A hand-pushed rail trolley has a thin folded steel deck, 2 mm thick, that needs stiffening lengthwise. Two of these members do it, one each side. Heights are measured down from the deck's underside, x along the deck.

- End lips of the deck: inner faces at x -330 and 278, 16 deep, with an inside bend radius of 2.
- Wheel forks, 56 long, centred at x -299 and 247, and a hanger, 50 long, at x 108. All have their outer faces 55.3 from the centre line and are to be tied to this member.
- The deck's narrow tail ends 61 from the centre line; a weld must fit beside the member.
- A sensor nut, 15 across corners, lies in the member's plane at x -299, 29 down.
- Crossing plates at x 82 and 134 will be notched to suit.
- Load: 39 N m of bending each at x -128.
- Outdoors; 400 a year.

The load is bending in a vertical plane, so I want depth and little thickness. A 2 mm S355 plate on edge, 26 deep, has a section modulus of 2 x 26² / 6 = 225 mm³, and 39 N m gives 173 MPa without any help from the deck. It runs unbroken from lip to lip, 607 mm long, and its flat side laps the forks and the hanger, so each can be welded to it directly. The crossing plates carry the notches; this one stays whole.

At full depth the rear end would run into the sensor nut, whose top is about 21 down. That end therefore steps up to 15 deep, over a ramp with 10 mm radii, and the front end has the same step. The top corners are cut off by 2 mm to clear the bends of the lips, and the ends stop 0.3 short of them. The plate is laser-cut, flat, with no folds. The program draws its free edge sharp; it must be broken by 0.3 mm after cutting, so that coating holds and hands are safe.

CAD program (FreeCAD, mm):

```python
"""Rib. It runs unbroken from lip to lip, and laps the legs of both forks and of the hanger. Its end clears the wheel sensor's nut.
It is drawn lying flat: x runs along the deck, y = 0 is the deck's underside with y upward, and z is the plate's thickness."""

import math

import FreeCAD as App
import Part
from FreeCAD import Vector

WHEEL_XS = (247, -299)
FORK_L = 56
DECK_T = 2
DECK_LIP = 18
DECK_FRONT = 280
DECK_REAR = -332
RIB_H = 26
RIB_RISE = 16
RIB_END, RIB_PLAY = DECK_LIP - DECK_T - 1, 0.3  # a knock of 1 kN at the front axle gives 100 MPa in them


def outline(corners):
    """A flat face through corners (x, y) or (x, y, radius)."""
    points = [Vector(c[0], c[1], 0) for c in corners]
    bends = []
    for i, c in enumerate(corners):
        p = points[i]
        if len(c) == 2:
            bends.append([p])
            continue
        r = c[2]
        back = (points[i - 1] - p).normalize()
        ahead = (points[(i + 1) % len(points)] - p).normalize()
        half = back.getAngle(ahead) / 2
        start = p + back * (r / math.tan(half))
        middle = p + (back + ahead).normalize() * (r / math.sin(half) - r)
        stop = p + ahead * (r / math.tan(half))
        bends.append([start, middle, stop])
    edges = []
    for i, bend in enumerate(bends):
        edges.append(Part.LineSegment(bends[i - 1][-1], bend[0]).toShape())
        if len(bend) == 3:
            edges.append(Part.Arc(*bend).toShape())
    return Part.Face(Part.Wire(edges))


def rib_plate(corners):
    return outline(corners).extrude(Vector(0, 0, DECK_T))


def end(wall, axle, way):
    x, fork = wall - way * (DECK_T + RIB_PLAY), axle - way * FORK_L / 2
    return [(fork, -RIB_H, 10), (fork + way * RIB_RISE, -RIB_END, 10), (x, -RIB_END), (x, -DECK_T), (x - way * DECK_T, 0)]


result = rib_plate([*end(DECK_REAR, WHEEL_XS[1], -1)[::-1], *end(DECK_FRONT, WHEEL_XS[0], 1)])
Part.show(result)
```
